Behind a small hatch in a robot's battery bay, a breaker and a fuse box must stand where a hand can reach them. From the bay's middle plane and floor, the battery's side is at 93 mm and its sliding tray's edge at 96; the bay's wall is at 128. The hatch opening is 112 × 36, centred 48 above the floor and, lengthwise, 4 nearer the robot's rear than the midpoint between the floor's two screw holes. The breaker measures 36 × 24 × 22 and the fuse box 56 × 26 × 22, each with two M4 screw holes, 34 and 36 apart. The floor has two 5.5 mm holes, 96 apart and 119 from the middle, reached only from below. Reckon with a thumb's push of 50 N on the breaker; the bay is damp. One serves each of 50 robots a year.

There are 32 mm between the tray and the bay's wall, and the devices take 22. An upright sheet with a foot turned toward the hatch fits: 2 mm aluminium 5052, laser cut, bent once and anodised against the damp.

The upright's back is at 99, 3 mm clear of the tray. The devices then end at 123, 5 mm short of the wall. They sit side by side at the hatch's height, on a panel 124 wide and 78 high.

The upright's holes are sized for clinch nuts, pressed in from behind, and the devices are screwed on before the panel goes in. The foot has two more for the screws from below.

The thumb's push bends the sheet at the fold with 50 N × 48 mm. Over 124 × 2 mm that is 29 MPa, well within this alloy.

CAD program (FreeCAD, mm):

```python
"""Fuse panel. Stands beside the pack and holds breaker and fuses just behind the right hatch.
x runs forward from midway between the floor's two holes, and y from the bay's middle plane, with the hatch on the -y side.
z runs from the ground: the bay's floor is at z = 152."""

import math

import FreeCAD as App
import Part
from FreeCAD import Vector

SHEET_T, SHEET_R = 2, 2
BELLY_Z = 150
FUSE_PANEL_X, FUSE_PANEL_Y, FUSE_PANEL_TOP = (-62, 62), (-126, -99), 230
FUSE_PANEL_SCREWS = [(-48, -119), (48, -119)]
BREAKER, BREAKER_AT = (36, 24, 22), (30, 200)  # on the fuse panel, by x and z
FUSE_BLOCK, FUSE_AT = (56, 26, 22), (-28, 200)


def shifted(places, by):
    return [(x + by[0], y + by[1]) for x, y in places]


def ears(box):
    """The two screw holes of a bought box."""
    return [(0, side * (box[1] / 2 + 5)) for side in (-1, 1)]


FUSE_SCREWS = [*shifted(ears(BREAKER), BREAKER_AT), *shifted(ears(FUSE_BLOCK), FUSE_AT)]

(toe, back), floor = FUSE_PANEL_Y, BELLY_Z + SHEET_T
start, end = FUSE_PANEL_X

# The bend's two arcs share one centre
outer = SHEET_R + SHEET_T
bend_y, bend_z = back - outer, floor + outer


def bend(radius):
    """The start, middle and end of an arc of the bend, from the floor up to the wall."""
    d = radius * math.sqrt(0.5)
    return [
        Vector(start, bend_y, bend_z - radius),
        Vector(start, bend_y + d, bend_z - d),
        Vector(start, bend_y + radius, bend_z),
    ]


near, far = bend(outer), bend(SHEET_R)
toe_low, toe_high = Vector(start, toe, floor), Vector(start, toe, floor + SHEET_T)
top_back, top_front = Vector(start, back, FUSE_PANEL_TOP), Vector(start, back - SHEET_T, FUSE_PANEL_TOP)
profile = Part.Wire([
    Part.LineSegment(toe_low, near[0]).toShape(),
    Part.Arc(*near).toShape(),
    Part.LineSegment(near[2], top_back).toShape(),
    Part.LineSegment(top_back, top_front).toShape(),
    Part.LineSegment(top_front, far[2]).toShape(),
    Part.Arc(*far[::-1]).toShape(),
    Part.LineSegment(far[0], toe_high).toShape(),
    Part.LineSegment(toe_high, toe_low).toShape(),
])
panel = Part.Face(profile).extrude(Vector(end - start, 0, 0))

holes = [Part.makeCylinder(6.4 / 2, SHEET_T, Vector(x, y, floor)) for x, y in FUSE_PANEL_SCREWS]
holes += [Part.makeCylinder(5.4 / 2, SHEET_T, Vector(x, back, z), Vector(0, -1, 0)) for x, z in FUSE_SCREWS]
panel = panel.cut(holes)

result = panel
Part.show(result)
```
